A drone's rotor booms are taken off the wing after every trip. Each hangs on two short pegs that stand out of the wing's end rib. Design the peg.

- The rib is 6 mm plywood with a 12.2 mm hole; the peg goes in from the inner side before the wing is closed.
- The boom's nylon seat is 12.0 mm in diameter and 10.5 mm deep, and starts at the rib's outer face. The rear one is a slot, 2 mm longer along the wing's chord.
- An M4 hand screw of 304 stainless passes along the peg's axis through the boom and pulls it against the rib. It reaches to 4 mm inside the rib's outer face.
- With one rotor at full thrust and the other stopped, a peg takes 360 N sideways.
- The joint is made and undone hundreds of times, in wet and dust.
- 240 a year.

Hundreds of fittings in dirt would wear out an aluminium thread, so the peg is turned from 303 stainless bar, which also cuts cleanly. It is passivated and needs no other coating. The hand screw is stainless too, though, and two stainless threads can gall and seize, the more so with grit between them. A seized screw would spoil a peg that is shut in the wing, so the screw's thread is wiped clean and kept smeared with anti-seize paste.

The shank is 11.92 mm in diameter, a sliding fit in the 12.0 mm seat that leaves room for glue in the rib. It stands 10 mm out of the rib, 0.5 mm short of the seat's floor, so the boom bears on the rib's face and not on the peg's end. A 0.8 mm chamfer leads it in.

The hand screw pulls outward, so a flange 16 mm across and 2 mm thick bears on the rib's inner face and the bond isn't left to hold alone. M4 runs right through, and the screw engages for 14 mm.

Sideways, 360 N over the seat is about 3 MPa on the nylon. The steel itself sees about 4 MPa in shear.

The part in build123d (millimetres):

```python
"""Boom spigot."""

from build123d import *

END_RIB = 6
LEAD_IN = 0.8
BOOM_SPIGOT_D = 12
BOOM_SPIGOT_L = 10
BOOM_SPIGOT_FLANGE = (16, 2)
BOOM_SCREW = (4, 40, 16, 3.5)


def outline(points, plane=Plane.XY):
    with BuildSketch(plane) as sketch:
        with BuildLine():
            Polyline(*points, close=True)
        make_face()
    return sketch.sketch


def turned(profile):
    """The section of a round piece about z: radius, z."""
    return outline(profile, Plane.XZ)


def boom_spigot_profile():
    """z = 0 is the end rib's inner face."""
    r, bore, (flange, thick), end = BOOM_SPIGOT_D / 2 - 0.04, BOOM_SCREW[0] / 2, BOOM_SPIGOT_FLANGE, END_RIB + BOOM_SPIGOT_L
    return [(bore, -thick), (flange / 2, -thick), (flange / 2, 0), (r, 0), (r, end - LEAD_IN), (r - LEAD_IN, end), (bore, end)]


profile = boom_spigot_profile()

with BuildPart() as piece:
    revolve(turned(profile), Axis.Z)

result = piece.part
```
